The vertical unit of a dispensing robot has a U-shaped cover of 1.5 mm 5052 aluminium, open at the top and behind. This part closes the top and encloses the motor that hangs at the back; the two must look like one housing. Datum: the cover's rear edges and its top edge. The cover is 108 mm wide outside and reaches 93.5 mm forward, with 10 mm corner radii. Pulleys end 3.5 mm below the top edge. The drive housing is 70 mm wide and reaches 50 mm back, and the motor hangs down to 126 mm. Its cables come from behind, between 17 and 45 mm left of the middle, 70 to 124 mm down. A bracket stands 66 mm back, and its floor lies 141 mm down. The housing goes on from above after the motor is wired, and it rides on a fast carriage, so it should be light. 150 a year.

It is cut from 1.5 mm 5052, the cover's own sheet, which bends and welds well and weighs a third of steel. One blank makes it all: the back is bent down from the top, and the two sides forward from the back.

The top carries on the cover's outline, with the same 10 mm corners in front. The box behind is 56 mm deep, which leaves 4.5 mm behind the drive housing, and it ends 137 mm down, below the motor and 4 mm above the bracket's floor. It is open underneath, so it drops over the motor.

A closed cable hole would trap the wires. The back therefore has a slot 28 mm wide that runs up from its lower edge to 70 mm below the datum, and the housing lifts off with every plug in place.

TIG welds close the 0.2 mm gap between each side and the top, and fill the opening of about 3.5 mm that the bends leave at each upper rear corner. The lid is TIG-welded to the cover and dressed flush. Both are powder-coated afterwards, so no seam shows.

CAD program (build123d, mm):

```python
"""Z lid. Top of the Z cover and the box round the motor, welded on and dressed flush.

x counts from the cover's middle, y runs back and z up. The cover's rear edges lie at y = 368, and its top edge at z = 686.
"""

import math
from build123d import *

UP = (0, 0, 1)
RIGHT = (1, 0, 0)
BACK = (0, 1, 0)
CUT = Mode.SUBTRACT


def pm(half, about=0):
    return (about - half, about + half)


SHEET = 1.5
BEND_R = 1.5
HOOD_W, HOOD_R, HOOD_Y, HOOD_STEP_Y, HOOD_Z, HOOD_STEP_Z = 108, 10, (274.5, 424), 368, (388, 687.5), 549
HOOD_WINDOW_X = (-45, -17)
HOOD_WINDOW_Z = (562, 616)


def block(x, y, z, mode=Mode.ADD):
    """A box between two values of x, of y and of z."""
    with Locations((min(x), min(y), min(z))):
        Box(*(abs(b - a) for a, b in (x, y, z)), align=Align.MIN, mode=mode)


def outline(corners):
    """A sketch through corners (a, b) or (a, b, radius)."""
    with BuildSketch() as sketch:
        Polygon(*[c[:2] for c in corners], align=None)
        for radius in sorted({c[2] for c in corners if len(c) > 2 and c[2]}):
            fillet([v for v in sketch.vertices() if any(c[2:] == (radius,) and math.dist(c[:2], (v.X, v.Y)) < 0.001 for c in corners)], radius)
    return sketch.sketch


def mirrored(half):
    """The corners of an outline that is symmetric about its second axis."""
    return [*half, *[(-c[0], *c[1:]) for c in half[::-1]]]


def rounded(a, b, radius=0):
    return outline([(a[0], b[0], radius), (a[1], b[0], radius), (a[1], b[1], radius), (a[0], b[1], radius)])


def beside(path, by):
    """The corners of a path, moved to its left."""
    ways = [(Vector(q[:2]) - Vector(p[:2])).normalized() for p, q in zip(path, path[1:])]
    moved = []
    for p, a, b in zip(path, [ways[0], *ways], [*ways, ways[-1]]):
        mitre = Vector(-a.Y - b.Y, a.X + b.X) / (1 + a.dot(b))
        moved.append((p[0] + mitre.X * by, p[1] + mitre.Y * by))
    return moved


def strip(path, thick=SHEET, radius=BEND_R):
    """The section of a bent sheet that lies to the left of path; a third number at a corner is its inside radius."""
    near, far = [path[0][:2]], [beside(path, thick)[0]]
    for p, q, r, other in zip(path, path[1:], path[2:], beside(path, thick)[1:]):
        inside = q[2] if len(q) > 2 else radius
        turns_left = (q[0] - p[0]) * (r[1] - q[1]) > (q[1] - p[1]) * (r[0] - q[0])
        near.append((*q[:2], inside + thick * turns_left))
        far.append((*other, inside + thick * (not turns_left)))
    return outline([*near, path[-1][:2], beside(path, thick)[-1], *far[::-1]])


def prism(sketch, axis, span, mode=Mode.ADD):
    """Extrudes a sketch in (y, z), (x, z) or (x, y) between two values of x, y or z."""
    plane, way = {"x": (Plane.YZ, RIGHT), "y": (Plane.XZ, BACK), "z": (Plane.XY, UP)}[axis]
    extrude(Pos(Vector(way) * min(span)) * (plane * sketch), amount=abs(span[1] - span[0]), dir=way, mode=mode)


half, (front, back), top, bend = HOOD_W / 2, HOOD_Y, HOOD_Z[1], SHEET + BEND_R
with BuildPart() as lid:
    prism(strip(mirrored([(half, HOOD_STEP_Y), (half, back)])), "z", (HOOD_STEP_Z, top - bend - SHEET))
    for side in (-1, 1):
        block((side * half, side * (half - SHEET)), (HOOD_STEP_Y, back - bend - 0.5), (HOOD_STEP_Z, top - SHEET - 0.2))
    prism(strip([(back, HOOD_STEP_Z), (back, top), (HOOD_STEP_Y, top)]), "x", pm(half - bend - 0.5))
    prism(outline(mirrored([(half, front, HOOD_R), (half, back - bend - 0.5)])), "z", (top - SHEET, top))
    prism(rounded(HOOD_WINDOW_X, (0, HOOD_WINDOW_Z[1]), 5), "y", (HOOD_Y[1] - SHEET, HOOD_Y[1]), CUT)

result = lid.part
```
